One end of a vibrator's shaft runs in a ball bearing inside a housing plate. The opening must be closed, and the bearing kept from creeping out. Datum: the plate's outer face, with depths inward.

- The plate has a locating bore of 82.55 mm, 10 mm deep, and four M10 threads on a 106.4 mm circle. Behind it the bore narrows to 72 mm.
- The bearing's outer ring, 72 mm in diameter, has its face 20.4 mm deep. It is a tight fit, and must not be clamped by the closure.
- The shaft's end is 13.4 mm deep. It carries a retaining ring of 41 mm diameter and must turn freely.
- The rotor weighs 9 kg and shakes at up to 3.5 g, so 0.3 kN may push outward.
- Soil, rain and wash water outside.

400 are wanted each year.

This is a round piece with three concentric steps, so it is turned from S235 bar; the 0.3 kN load asks for nothing stronger.

The flange is 132 mm across and 10 mm thick, with four 11 mm holes for M10 screws and 7 mm of metal outside them. An 82.5 mm spigot, 8 mm long, centres it with 0.05 mm of play and stops short of the bore's 10 mm floor, so the flange seats first.

A 71 mm nose reaches 19.9 mm in. That leaves 0.5 mm to the bearing's outer ring: it cannot squeeze the bearing, but stops it if it creeps. The nose is hollowed to 63 mm, 12 mm deep, so it can only touch the outer ring. The retaining ring turns inside the hollow, and the shaft's end has 5.5 mm to spare.

Spigot and nose are turned in one chucking to stay concentric. The outer rim has a 1 mm chamfer.

Metal on metal alone would let wash water creep past the spigot and stand in the hollow against the bearing. So the cap is fitted with a thin, unbroken bead of silicone flange sealant on its clean, dry seat, between the spigot and the screw holes, where the land is 6.4 mm wide. There it also stops water that comes in along the screws. They are tightened while the bead is wet, so the flange still seats on the plate and the nose keeps its 0.5 mm. The bead is renewed whenever the cap comes off.

The model, in CadQuery:

```python
"""End cap. The nose stands just short of the fixed bearing's outer ring, and keeps it in its seat.
The flange is fitted with a bead of sealant between spigot and screw holes."""

import cadquery as cq

CLEAR = {8: 9, 10: 11, 12: 13.5, 16: 17.5}  # clearance holes
HOUSING_X = 152.4
PILOT_D = 82.55
FLANGE_PCD = 106.4
BEARING_D = 72
BEARING_W = 17
BEARING_X = 115
ABUTMENT_D = 63
CAP_D, CAP_T, CAP_SPIGOT, CAP_RECESS, CAP_BOLTS = 132, 10, 8, 12, 4
SPIGOT_D, NOSE_D, CAP_NOSE = PILOT_D - 0.05, BEARING_D - 1, HOUSING_X - BEARING_X - BEARING_W - 0.5
CHAMFER = 1

result = (
    cq.Workplane("XY")
    .circle(CAP_D / 2)
    .extrude(-CAP_T)
    .faces("<Z")
    .edges()
    .chamfer(CHAMFER)
    .faces(">Z")
    .workplane()
    .circle(SPIGOT_D / 2)
    .extrude(CAP_SPIGOT)
    .faces(">Z")
    .workplane()
    .circle(NOSE_D / 2)
    .extrude(CAP_NOSE - CAP_SPIGOT)
    .faces(">Z")
    .workplane()
    .hole(ABUTMENT_D, CAP_RECESS)
    .faces("<Z")
    .workplane()
    .polarArray(FLANGE_PCD / 2, 0, 360, CAP_BOLTS)
    .hole(CLEAR[10])
)
```
